An advertising arch has two upright posts and a hollow plastic bar across the top. Each of the bar's legs needs something firm to be screwed to. Heights are from the post's top end.
- Post: a flat outer face with two M4 threads on its centre line, 12 and 38 mm down.
- Bar leg: two seats, 30 mm apart, close on the part from front and rear. One 3.5 mm tapping screw passes from the rear seat into the front one, 14 mm up and 5 mm out from the post's face.
- A cover leaves 14 mm of room outside the post's face.
- Load: 50 N in any direction at the top of the bar, 130 mm up. Assume that one side takes it all.
- Hidden, dry. Two per arch, 2,000 a year.

All that is needed is a straight tongue that stands up out of the post, so I saw it from 10 × 30 mm aluminium bar and drill it. The stock width fills the 30 mm between the seats, and two faces need no work.

It is 70 mm long: 48 mm lie against the post and 22 mm rise into the leg. Two 4.5 mm holes take M4 screws into the post. With a 10 mm thickness and 2.2 mm for a flat round head, it needs 12.2 of the 14 mm under the cover.

The worst section is at the upper screw. A sideways push gives 50 × 142 = 7,100 N mm there. With the hole taken out, 25.5 × 10²/6 = 425 mm³ remain, so the stress is 17 MPa, a small part of what the alloy bears.

The cross hole is 3.8 mm, which lets the tapping screw pass freely and draw the two halves of the leg onto the tongue. It runs through mid-thickness, where bending is least.

The part in FreeCAD (millimetres):

```python
"""Bar plug. Joins a leg of the top bar to its post. The post's top end is at z = 1160, and its outer face at x = 215."""

import FreeCAD as App
import Part
from FreeCAD import Vector

X, Y = Vector(1, 0, 0), Vector(0, 1, 0)
UPRIGHT_X = (215, 235)
UPRIGHT_DEPTH = 30
PLUG_BOLT_Z = (1122, 1148)
BAR_SCREW = (220, 1174)


def holes(shape, spots, way, d, depth):
    """The shape with a round hole from each spot along way."""
    return shape.cut([Part.makeCylinder(d / 2, depth, spot, way) for spot in spots])


def pad(x, y, z):
    """An upright block between the given limits."""
    return Part.makeBox(x[1] - x[0], y[1] - y[0], z[1] - z[0], Vector(x[0], y[0], z[0]))


POST_BACK = UPRIGHT_X[0]
PLUG_THICK = 10

part = pad((POST_BACK, POST_BACK + PLUG_THICK), (-UPRIGHT_DEPTH / 2, UPRIGHT_DEPTH / 2), (PLUG_BOLT_Z[0] - 10, BAR_SCREW[1] + 8))
part = holes(part, [Vector(POST_BACK, 0, z) for z in PLUG_BOLT_Z], X, 4.5, PLUG_THICK)
part = holes(part, [Vector(BAR_SCREW[0], -UPRIGHT_DEPTH / 2, BAR_SCREW[1])], Y, 3.8, UPRIGHT_DEPTH)

result = part
Part.show(result)
```
